Servo motor shaft, 20,000 a year. All positions are from the motor's mounting face, rearward positive.

- Output: 19 h6, ending at −55 mm. Key 6 × 6 × 40, 2.5 mm from the tip, 21.5 mm over shaft and key. M6 thread 22 mm deep.
- A pulley must seat clear of the motor's pilot, which ends at −5 mm.
- Seal lip for 22 mm, running between −4.5 and 2.5 mm.
- Fixed bearing 22 × 14 from 4 to 18 mm. Floating bearing 17 × 12 from 83 to 95 mm.
- Rotor core with two end rings, 24 mm bore, from 19.5 to 81.5 mm, pressed on from the rear, with a 6 × 6 × 50 key centred at 50.5 mm.
- Encoder hub: taper 1:10, 9 mm at 103 mm, 12 mm long, drawn on by an M4 screw.
- 600 N sideways at −27.5 mm, 12 N m peak, 3600 rpm.

Everything is round about one axis, with several close fits, so the shaft is turned from C45 bar, milled for two closed keyways, hardened on the seal's track and ground between centres. Both threaded ends have 60° seats for those centres.

Diameters step down rearward from a 27 mm collar between 18 and 19.5 mm. The collar stops the front bearing on one side and the rotor's end ring on the other. A circlip groove, 21 mm across, holds the bearing's front.

The 22 mm journal runs forward to −7 mm and ends in a square shoulder. A pulley seats there, 2 mm clear of the pilot, and a shallow relief keeps the corner free.

The core seat is 24.04 mm for a press fit. The bearing seats are 0.01 mm over size.

Ahead of the circlip groove the journal is ground to 21.97 mm, as the seal's track. The front bearing comes on from the front, and at the bearing seat's 22.01 mm it would be pressed along the track and could score it. Its bore is 21.99 mm at least, so it slides over with 0.02 mm to spare. The seal allows a shaft up to 0.13 mm under 22 mm.

The track is induction hardened to 55 HRC from −6 to 2 mm. C45 bar has only about 200 HB, and at 3600 rpm the lip runs at 4.1 m/s, which calls for 55 HRC. The seal's two lips touch at about −4 and 0 mm, so the hardening can stop short of the circlip groove.

At the circlip groove the side load bends the shaft with 600 N × 31.5 mm = 18.9 N m. That is about 21 MPa, low for this steel even at a sharp groove.

The part in FreeCAD (millimetres):

```python
"""Shaft."""

import FreeCAD as App
import Part
from FreeCAD import Vector
from math import radians, tan

SHAFT_D, SHAFT_OUT, RELIEF = 19, 55, (1.5, 0.2)  # h6
ABUTMENT, SEAL_LEAD = 7, (0.3, 0.8)  # a hub seats on the square shoulder this far out, 2 clear of the pilot
SEAL_TRACK_D = 21.97  # the front bearing slides over it; induction hardened to 55 HRC from -6 to 2
KEY_W, KEY_L, KEY_BACK = 6, 40, 2.5
KEYWAY_W, KEYWAY_DEPTH = KEY_W - 0.03, 3.5  # P9
END_THREAD = (6, 22, 26)  # size, length of thread, depth drilled
WALL = 3
CHAMFER = 0.5
PITCH = {3: 0.5, 4: 0.7, 5: 0.8, 6: 1}
RECESS_FLOOR = 1
FRONT_BEARING = (22, 30.6, 50, 14)  # 62/22: bore, inner ring, outside, width
FRONT_BEARING_AT = RECESS_FLOOR + WALL
SHAFT_CLIP = (21, 1.2, 1.3)  # DIN 471 22
REAR_BEARING = (17, 24.4, 40, 12)  # 6203
REAR_BEARING_AT = 83
SHEET_T, SHEETS, STACK_AT = 0.5, 112, 22.5
CORE_BORE = 24
CORE_FIT = 0.04
CORE_KEY_L = 50
RING_T = 3
COLLAR_D, BEARING_FIT, NECK_D = 27, 0.01, 13  # k5 journals
CENTRE_CHAMFER, CENTRE_ANGLE = 0.3, 60  # the seats of the tailstock's and the grinder's centres
TAPER_D, TAPER_AT, TAPER_L, TAPER, TAPER_THREAD = 9, 103, 12, 1 / 10, (4, 11, 13)
STACK_L = SHEETS * SHEET_T
FRONT_BEARING_END = FRONT_BEARING_AT + FRONT_BEARING[3]
REAR_BEARING_END = REAR_BEARING_AT + REAR_BEARING[3]
SHAFT_END = TAPER_AT + TAPER_L
KEY_AT = KEY_BACK + KEY_L / 2 - SHAFT_OUT


def lean(height, angle):
    return height * tan(radians(angle))


def half_section(*corners):
    """A half section through (radius, z) corners, to be revolved about Z."""
    points = [Vector(r, 0, z) for r, z in corners]
    return Part.Face(Part.makePolygon(points + points[:1]))


def revolved(section):
    return section.revolve(Vector(0, 0, 0), Vector(0, 0, 1), 360)


def tapped(size, thread, depth):
    """The room of a blind tapped hole that goes down from z = 0."""
    core = (size - PITCH[size]) / 2
    return revolved(half_section((0, 0), (size / 2, 0), (size / 2, -thread), (core, -thread), (core, -depth), (0, -depth - lean(core, 20))))


def band(r0, r1, z0, z1):
    return half_section((r0, z0), (r1, z0), (r1, z1), (r0, z1))


SHAFT_FRONT = [(SHAFT_D / 2 - 1, -SHAFT_OUT), (SHAFT_D / 2, 1 - SHAFT_OUT), (SHAFT_D / 2, -ABUTMENT), (FRONT_BEARING[0] / 2 - SEAL_LEAD[0], -ABUTMENT),
               (SEAL_TRACK_D / 2, SEAL_LEAD[1] - ABUTMENT), (SEAL_TRACK_D / 2, FRONT_BEARING_AT - SHAFT_CLIP[2] / 2),  # the step to the bearing seat falls in the circlip's groove
               ((FRONT_BEARING[0] + BEARING_FIT) / 2, FRONT_BEARING_AT - SHAFT_CLIP[2] / 2), ((FRONT_BEARING[0] + BEARING_FIT) / 2, FRONT_BEARING_END), (COLLAR_D / 2, FRONT_BEARING_END)]
SHAFT_REAR = [((TAPER_D - TAPER * TAPER_L) / 2 - 0.3, SHAFT_END), ((TAPER_D - TAPER * (TAPER_L - 0.3)) / 2, SHAFT_END - 0.3), (TAPER_D / 2, TAPER_AT), (TAPER_D / 2, TAPER_AT - 1),
              (NECK_D / 2, TAPER_AT - 3), (NECK_D / 2, REAR_BEARING_END + 1), (REAR_BEARING[0] / 2 - CHAMFER, REAR_BEARING_END + 1),
              ((REAR_BEARING[0] + BEARING_FIT) / 2, REAR_BEARING_END), ((REAR_BEARING[0] + BEARING_FIT) / 2, REAR_BEARING_AT), (CORE_BORE / 2 - CHAMFER, REAR_BEARING_AT),
              ((CORE_BORE + CORE_FIT) / 2, REAR_BEARING_AT - 1.5), ((CORE_BORE + CORE_FIT) / 2, STACK_AT - RING_T), (COLLAR_D / 2, STACK_AT - RING_T)]
SHAFT_GROOVES = [(SHAFT_D / 2 - RELIEF[1], -ABUTMENT - RELIEF[0], -ABUTMENT), (SHAFT_CLIP[0] / 2, FRONT_BEARING_AT - SHAFT_CLIP[2], FRONT_BEARING_AT)]  # relief, circlip
KEYWAYS = [(SHAFT_D / 2 - KEYWAY_DEPTH, KEY_AT, KEY_L), (CORE_BORE / 2 - KEYWAY_DEPTH, STACK_AT + STACK_L / 2, CORE_KEY_L)]  # floor, middle, length

shaft = revolved(half_section((0, -SHAFT_OUT), *SHAFT_FRONT, *SHAFT_REAR[::-1], (0, SHAFT_END)))
for bottom, *flanks in SHAFT_GROOVES:
    shaft = shaft.cut(revolved(band(bottom, COLLAR_D, *flanks)))
shaft = shaft.removeSplitter()
for floor, middle, length in KEYWAYS:
    r = KEYWAY_W / 2
    low, high = middle - length / 2 + r, middle + length / 2 - r
    slot = Part.Wire([
        Part.LineSegment(Vector(floor, r, low), Vector(floor, r, high)).toShape(),
        Part.Arc(Vector(floor, r, high), Vector(floor, 0, high + r), Vector(floor, -r, high)).toShape(),
        Part.LineSegment(Vector(floor, -r, high), Vector(floor, -r, low)).toShape(),
        Part.Arc(Vector(floor, -r, low), Vector(floor, 0, low - r), Vector(floor, r, low)).toShape(),
    ])
    shaft = shaft.cut(Part.Face(slot).extrude(Vector(KEY_W, 0, 0)))
for end, thread in ((App.Placement(Vector(0, 0, -SHAFT_OUT), App.Rotation(Vector(1, 0, 0), 180)), END_THREAD),
                    (App.Placement(Vector(0, 0, SHAFT_END), App.Rotation()), TAPER_THREAD)):
    mouth = thread[0] / 2 + CENTRE_CHAMFER
    depth = lean(mouth, 90 - CENTRE_ANGLE / 2)
    centre = Part.makeCone(0, mouth, depth, Vector(0, 0, -depth))
    for tool in (tapped(*thread), centre):
        shaft = shaft.cut(tool.transformed(end.toMatrix()))

result = shaft.removeSplitter()
Part.show(result)
```
